Inside a flooded pool cleaner, 20,000 a year, a box must keep dry two gear motors (36 mm across, 84 mm long), a replaceable battery of 132 × 67 × 38 mm, and a 52 mm pump motor that hangs from a separate lid, 48 mm behind the gear motors' common axis. From that axis and the middle plane: the motors' faces lie at ±107 mm with 16 mm pilots, four M3 holes on a 28 mm circle and 8 mm shafts pointing outward to pinions; the lid seats 41 mm above, and the pump motor reaches 42 mm below that seat; the chassis' floor lies 64 mm below, with locating rings of 8.3 mm or more at ±70, 2 ahead, and ±94, 70 behind. Room ends at ±135 mm, at a filter 107 mm behind, and at an arch of 55 mm radius centred 82 mm ahead and 32 mm below, and the box has to pass a leak test at 0.5 bar.

The motors lie end to end along the front, and the battery lies on the floor behind them, so it lifts straight out. That gives a mouth of 216 × 110 mm and a depth of 91 mm. PC-ABS is tough and holds thread-forming screws; injection moulding draws the box upward with 1 degree of draft on its walls. The motors' seats stand square, without draft, so the core is polished there along the draw. A slide at each end forms the boss round the seals, its bore and the motor's screw holes.

Walls are 3 mm. Buttresses at 53 mm pitch stop the long walls bulging: 0.5 × 0.05 × (50 / 3)² = 7 MPa between them at the test. They run down from the twelve lid screws and keep the flange from tipping. Ribs under the floor do the same for the bottom.

The flange has a gasket groove, 3.6 × 2.8 mm, inside the screws. At each end one 16 mm bore centres the motor's pilot and two shaft seals, so they share an axis. The motors' eight M3 screws pass through the end walls from outside, so each needs a captive sealing ring in its head; plain screws would let water in. Four feet drop into the chassis' rings and take screws from below.

CAD program (CadQuery, mm):

```python
"""Motor box. x: to the left, y: rearward from the front axle, z: up from the pool's floor. The gear motors' axis lies at y = 44.3, z = 80.3."""

import math
import cadquery as cq

WALL = 2.5
DRAFT = 1
FINE = 0.6
BIG_PILOT = 3.1
BIG_BOSS = 8
SIDES = (1, -1)  # left, right


def pairs(*points):
    """Each point on the left, and its twin on the right."""
    return [(side * x, *rest) for x, *rest in points for side in SIDES]


def polar(r, angle, x=0, y=0):
    return x + r * math.cos(math.radians(angle)), y + r * math.sin(math.radians(angle))


BAND = 3.5
TRACK_PITCH = 8
TREAD_H = 2
FRONT_GROOVES = 54
FRONT_R = FRONT_GROOVES * TRACK_PITCH / math.tau  # to the middle of the band
FRONT_Z = FRONT_R + BAND / 2 + TREAD_H
MODULE = 1.5
RING_TEETH = 80
PINION_TEETH = 20
MESH = MODULE * (RING_TEETH - PINION_TEETH) / 2
DRIVE_ANGLE = 10
DRIVE_Y, DRIVE_Z = polar(MESH, DRIVE_ANGLE, 0, FRONT_Z)
FLOOR_Z = 14
BOX_Y, BOX, BOX_CORNER, BOX_WALL, BOX_Z, BOX_TOP = 78.5, (216, 110), 5, 3, 27, 121  # BOX: the mouth
BOX_FLOOR, BOX_FLANGE, BOX_SCREW_OFF, BOX_SCREW_XS = BOX_Z + BOX_WALL, 16, 9, (-106, -53, 0, 53, 106)
BOX_SCREWS = [(x, BOX_Y + way * (BOX[1] / 2 + BOX_SCREW_OFF)) for x in BOX_SCREW_XS for way in SIDES] + pairs((BOX[0] / 2 + BOX_SCREW_OFF, BOX_Y))
BOX_FEET, BOX_RIBS = pairs((70, 42), (94, 114)), (-82, -48, -24, 0, 24, 48, 82)
BUTTRESS_T, BUTTRESS = 3, [(BOX_TOP - 1, 15), (88, 13), (55, 4.8), (35, 2.6)]  # a rib down the wall under each screw: heights, and its reach from the mouth there
GASKET_OFF = 3
GROOVE = (3.6, 2.8)
MOTOR_X = 107
MOTOR_D = 36
MOTOR_PCD = 28
MOTOR_SEAT = 111.5
PILOT_H = 2
DRIVE_SEAL = (16, 5)
BATTERY_Y = 96.7
BATTERY = (132, 67, 38)
CLAMP_SCREWS, CLAMP_SEAT = pairs((78, BATTERY_Y)), 44


def lean(height, angle=FINE):
    return abs(height) * math.tan(math.radians(angle))


def bosses(points, d, root, tip, plane="XY", draft=FINE):
    """Round drafted bosses, d across at the tip; subtracted, they are wells with their mouth at root."""
    frame = cq.Plane.named(plane)
    way = frame.zDir * math.copysign(1, tip - root)
    cones = [cq.Solid.makeCone(d / 2 + lean(tip - root, draft), d / 2, abs(tip - root), frame.toWorldCoords((*p, root)), way) for p in points]
    return cq.Workplane(plane).newObject(cones)


def holes(points, d, start, end):
    """Bores along x."""
    return cq.Workplane("YZ", origin=(start, 0, 0)).pushPoints(points).circle(d / 2).extrude(end - start)


def pilots(points, d, mouth, floor):
    """Cored holes for thread-forming screws, d across where the thread bites."""
    return bosses(points, d - 2 * lean(abs(floor - mouth) - 5), mouth, floor)


def pads(points, size, root, tip):
    """Ribs and pads: size at root, narrowing toward tip."""
    less = lean(tip - root)
    wedges = cq.Workplane("XY")
    for x, y in points:
        seat = cq.Plane(origin=(x, y, root), xDir=(1, 0, 0), normal=(0, math.copysign(1, root - tip), 0))  # its y runs from root to tip
        wedges.add(
            cq.Workplane(seat).wedge(
                size[0], abs(tip - root), size[1], less, less, size[0] - less, size[1] - less, centered=(True, False, True)
            )
        )
    return wedges


def rounded(size, corner):
    return cq.Sketch().rect(*size).vertices().fillet(corner)


def tub(size, corner, root, tip):
    """A block with round corners about the box's middle: size at root, narrowing toward tip."""
    less = lean(tip - root, DRAFT)
    narrow = rounded((size[0] - 2 * less, size[1] - 2 * less), corner - less)
    return (
        cq.Workplane("XY", origin=(0, BOX_Y, root))
        .placeSketch(rounded(size, corner), narrow.moved(cq.Location((0, 0, tip - root))))
        .loft(ruled=True)
    )


MOTOR_HOLES = [polar(MOTOR_PCD / 2, 45 + 90 * k) for k in range(4)]
MOTOR_SCREWS = [(DRIVE_Y + y, DRIVE_Z + z) for y, z in MOTOR_HOLES]
SEAL_X = MOTOR_X + PILOT_H  # the inner seal stops on the motor's pilot
TOWER_X = SEAL_X + 2 * DRIVE_SEAL[1] + 1


def box_size(more):
    return [v + 2 * more for v in BOX]


def box_plate(more, low, high):
    """The mouth's outline, grown by more."""
    return (
        cq.Workplane("XY", origin=(0, BOX_Y, low))
        .rect(*box_size(-BOX_CORNER))
        .offset2D(BOX_CORNER + more)
        .extrude(high - low)
    )


def box_ring(more, wide, low, high):
    return box_plate(more + wide / 2, low, high).cut(box_plate(more - wide / 2, low, high))


def box_room():
    seats = (  # square seats for the motors
        cq.Workplane("XY", origin=(0, 0, BOX_FLOOR))
        .pushPoints(pairs((MOTOR_X + 2, DRIVE_Y)))
        .box(4, MOTOR_D - 2, DRIVE_Z + MOTOR_D / 2 - 3 - BOX_FLOOR, centered=(True, True, False))
    )
    return tub(BOX, BOX_CORNER, BOX_TOP, BOX_FLOOR).cut(seats)


middle, drive = [(0, BOX_Y)], [(DRIVE_Y, DRIVE_Z)]

# buttresses keep the walls from bulging and tipping the flange
(top, _), (toe, _), (long, wide) = BUTTRESS[0], BUTTRESS[-1], box_size(BOX_FLANGE + 1)
reaches = (
    cq.Workplane("XY", origin=(0, BOX_Y, 0))
    .placeSketch(*[cq.Sketch().rect(*box_size(reach)).moved(cq.Location((0, 0, z))) for z, reach in BUTTRESS])
    .loft(ruled=True)
)
buttresses = (
    pads(middle, (long, BUTTRESS_T), top, toe)
    .union(pads([(x, BOX_Y) for x in BOX_SCREW_XS], (BUTTRESS_T, wide), top, toe))
    .intersect(reaches)
)

box = (
    tub(box_size(BOX_WALL), BOX_CORNER + BOX_WALL, BOX_TOP, BOX_Z)
    .union(tub(box_size(BOX_FLANGE), 12, BOX_TOP, BOX_TOP - BOX_WALL))
    .union(tub(box_size(6.6), BOX_CORNER + 6.6, BOX_TOP - BOX_WALL, BOX_TOP - 5))
    .union(bosses(BOX_SCREWS, BIG_BOSS - 0.4, BOX_TOP - 1, BOX_TOP - 13))
    .union(buttresses)
    .union(bosses(BOX_FEET, BIG_BOSS, BOX_Z, FLOOR_Z + WALL))
    .union(pads([(x, BOX_Y) for x in BOX_RIBS], (2.2, BOX[1]), BOX_Z, FLOOR_Z + WALL + 2))  # against the water's pressure
)
for side in SIDES:
    box = box.union(bosses(drive, MOTOR_D - 1, side * (MOTOR_X - 1), side * MOTOR_SEAT, "YZ"))
    box = box.union(bosses(drive, DRIVE_SEAL[0] + 5, side * MOTOR_SEAT, side * TOWER_X, "YZ"))
box = (
    box.cut(box_room())
    .cut(box_ring(GASKET_OFF, GROOVE[0], BOX_TOP - GROOVE[1], BOX_TOP))
    .union(bosses(CLAMP_SCREWS, BIG_BOSS, BOX_FLOOR, CLAMP_SEAT))
    .union(pads([(0, BATTERY_Y - BATTERY[1] / 2 - 1.2)], (120, 2), BOX_FLOOR, BOX_FLOOR + 12))  # battery cradle
    .union(pads(pairs((30, BATTERY_Y + BATTERY[1] / 2 + 1.7)), (2, 3), BOX_FLOOR, BOX_FLOOR + 20))
    .union(pads(pairs((BATTERY[0] / 2 + 1.3, BATTERY_Y - 22), (BATTERY[0] / 2 + 1.3, BATTERY_Y + 22)), (2, 14), BOX_FLOOR, BOX_FLOOR + 12))
    .cut(pilots(CLAMP_SCREWS, BIG_PILOT, CLAMP_SEAT, BOX_FLOOR))
    .cut(pilots(BOX_SCREWS, BIG_PILOT, BOX_TOP, BOX_TOP - 11))
    .cut(pilots(BOX_FEET, BIG_PILOT, FLOOR_Z + WALL, BOX_Z + 0.7))
)
for side in SIDES:  # one bore centres the motor and both its seals
    box = (
        box.cut(holes(drive, DRIVE_SEAL[0], side * (MOTOR_X - 1), side * TOWER_X))
        .cut(bosses(drive, DRIVE_SEAL[0] - 0.1, side * TOWER_X, side * (TOWER_X - 0.9), "YZ", 30))
        .cut(holes(MOTOR_SCREWS, 3.2, side * (MOTOR_X - 1), side * MOTOR_SEAT))
    )

result = box
```
